- Three of these cross a sofa bed's bedding box from front to back. At night the folded backrest lies on them.
- Datum: the rear wall's inner face and the box rim. The front wall's inner face is 638 mm away.
- The top must be level with the rim.
- A post stands against each wall, 35 mm deep and 50 wide, cut to whatever height suits the rail. An 8 mm dowel stands 12 mm out of its top, 17.5 mm from the wall.
- Room: the box floor is 232 mm below the rim, and 180 mm must stay clear under the rail. At the end rails a moving spring passes 40 mm from the rail's centre line.
- Load: a 110 kg sleeper, 1,100 N at mid-span, on one rail alone.
- Dry room; 4,500 a year.

Knot-free pine, sawn from planed stock with the grain along its length and drilled in a jig, suits a short beam like this.

The clear span between the posts is 638 - 70 = 568 mm. With a section 60 wide and 25 deep, 1,100 N in the middle gives 1,100 x 568/4/6,250 = 25 MPa. That is well inside what clear pine carries, but a knot at mid-span would spoil it. The rail would sag about 5 mm in that case; normally the three share the load.

At 25 mm deep it leaves 207 mm above the floor. Half its width is 30 mm, so the spring passes with 10 to spare.

The two dowel holes are 8 mm wide and 13 deep, drilled from below. They leave 12 mm of wood above them and lie over the posts, outside the bending span.

The part in CadQuery (millimetres):

```python
"""Cross rail. x = 0 is the rear wall's inner face; z = 0 is the rail's underside, 25 mm below the box rim."""

import cadquery as cq

DOWEL_D = 8
DOWEL_IN = 12
WALL_T = 18
BOX_W = 674
IN_W = BOX_W - 2 * WALL_T
RAIL_W = 60
RAIL_T = 25
POST = 35

rail = (
    cq.Workplane("XY")
    .box(IN_W, RAIL_W, RAIL_T, centered=(False, True, False))
    .pushPoints([(x, 0) for x in (POST / 2, IN_W - POST / 2)])
    .circle(DOWEL_D / 2)
    .cutBlind(DOWEL_IN + 1)
)

result = rail
```
